Two forward lamps light the tunnel ahead of an inspection quadcopter, one below each front motor. Each needs a support that also helps to carry its heat away. The datum is the motor's axis at the arm's underside.

- Above: the arm's 30 mm round pad, of aluminium 6 mm thick. The motor's four M3 screws come up through it on a 19 mm circle, one of them straight ahead of the axis, and must stay tight. The pad has an 8 mm centre hole.
- Lamp: 29 x 29 mm, about 30 g, 8 W, shining forward. Its centre is 19.5 mm below the arm and its back face 17.5 mm behind the axis.
- The back face has two M3 threads on its vertical centre line, 14 mm apart. Upright cooling slots lie from 3 to 13 mm either side of that line; most must stay open.
- It shakes with the motor, in dusty air of up to 40 °C.
- 200 a year.

The motor's screws clamp whatever lies under the arm, so a plastic support would creep and let them loosen. Sheet metal doesn't, and it leads the lamp's heat up into the arm. The bracket is 5052-H32, 2 mm thick, laser-cut and bent once on a 2 mm inside radius.

The flange is a 28 mm disc that repeats the motor's hole circle and the 8 mm centre hole. A neck 20 mm wide leads back to the bend. From there the hanger drops behind the lamp, with its front face 17.5 mm behind the axis and screw holes 12.5 and 26.5 mm below the arm.

Between 8 and 14 mm down, the hanger narrows from 20 to 10 mm. Below that it covers most of the innermost slot on each side but leaves the outer two open to the air. All screw holes are 3.4 mm.

The model, in CadQuery:

```python
"""Lamp bracket. Sheet metal, so that the motor's screws stay tight on it and the lamp's heat reaches the arm; z = 0 is the arm's underside."""

import math

import cadquery as cq

M3_CLEAR = 3.4
MOTOR_PCD, SHAFT_RELIEF_D = 19, 8  # four M3 on the 19 mm motor circle
WINDOW_R = 4
LAMP_DROP = 19.5
SINK_SCREW_PITCH = 14
LAMP_BRACKET_T, BEND_R, FLANGE_D, NECK_W, HANGER_W, HANGER_Y = 2, 2, 28, 20, 10, -17.5
HANGER_TAPER, HANGER_L = (8, 14), LAMP_DROP + SINK_SCREW_PITCH / 2 + 5


def lamp_flange():
    """The bracket's face on the arm, as far as its bend."""
    neck_l = -HANGER_Y - BEND_R
    neck = cq.Workplane("XY").box(NECK_W, neck_l, LAMP_BRACKET_T, centered=(True, False, False))
    return (
        cq.Workplane("XY")
        .circle(FLANGE_D / 2)
        .extrude(-LAMP_BRACKET_T)
        .union(neck.translate((0, -neck_l, -LAMP_BRACKET_T)))
        .edges("|Z")
        .filter(lambda e: -FLANGE_D / 2 < e.Center().y < -1)
        .fillet(WINDOW_R)
        .moveTo(0, 0)
        .circle(SHAFT_RELIEF_D / 2)
        .cutThruAll()
        .polarArray(MOTOR_PCD / 2, 0, 360, 4)
        .circle(M3_CLEAR / 2)
        .cutThruAll()
    )


def lamp_hanger():
    """The bracket's face on the heat sink, from its bend down."""
    half = [(NECK_W / 2, -LAMP_BRACKET_T - BEND_R), (NECK_W / 2, -HANGER_TAPER[0]), (HANGER_W / 2, -HANGER_TAPER[1]), (HANGER_W / 2, -HANGER_L)]
    return (
        cq.Workplane("XZ", origin=(0, HANGER_Y, 0))
        .polyline([(-x, y) for x, y in half] + half[::-1])
        .close()
        .extrude(LAMP_BRACKET_T)
        .edges("|Y and (not >Z)")
        .fillet(WINDOW_R)
        .pushPoints([(0, -LAMP_DROP - SINK_SCREW_PITCH / 2), (0, -LAMP_DROP + SINK_SCREW_PITCH / 2)])
        .circle(M3_CLEAR / 2)
        .cutThruAll()
    )


flange, hanger, outer = lamp_flange(), lamp_hanger(), BEND_R + LAMP_BRACKET_T
diagonal = math.sqrt(0.5)
bend = (
    cq.Workplane("YZ", origin=(0, HANGER_Y + BEND_R, -outer))
    .moveTo(0, outer)
    .threePointArc((-outer * diagonal, outer * diagonal), (-outer, 0))
    .lineTo(-BEND_R, 0)
    .threePointArc((-BEND_R * diagonal, BEND_R * diagonal), (0, BEND_R))
    .close()
    .extrude(NECK_W / 2, both=True)
)

result = flange.union(bend).union(hanger)
```
